- Inside an electric actuator, a soft ring ends the inward stroke. This piece carries that ring and passes its force to the outer ring of the screw's bearing.
- Bearing: outer ring 68 mm outside, its face open from 59 mm outward. The inner ring, 49 mm across, turns.
- A 47 mm flange turns with the screw and passes through the middle.
- Housing: 68 mm bore up to a shoulder, then 60 mm. The piece lies between the bearing and that shoulder, about 3 mm apart, and is clamped there.
- Soft ring: 58 mm outside, 51 mm inside.
- Force: up to 6,400 N along the axis, toward the bearing.
- Clean, greased surroundings; 240 a year.

This is a flat ring, so I laser it from 3.04 mm S235 sheet, which fills the gap between bearing and shoulder.

The outside is 67.5 mm, so it drops into the 68 mm bore. The hole is 51 mm, the same as the soft ring's, which is then backed over its full width. It also clears the turning flange by 2 mm all round and the bearing's inner ring by 1 mm.

The soft ring presses at about 54.5 mm diameter, inside the edge of the bearing's face at 59 mm, so the plate overhangs by about 2.25 mm. At 6,400 N that is 14.4 N m spread over 185 mm of circumference, or about 50 MPa in the sheet. Mild steel bears that easily. It is blackened, which adds no thickness worth counting.

The model, in CadQuery:

```python
"""Buffer seat."""

import cadquery as cq

SHEET = 3.04
BEARING_D = 68
BUFFER_BORE = 51

# It lies between the bearing's outer ring and the casing's shoulder, and bears the lower buffer.
result = (
    cq.Workplane("XY")
    .circle((BEARING_D - 0.5) / 2)
    .circle(BUFFER_BORE / 2)
    .extrude(SHEET)
)
```
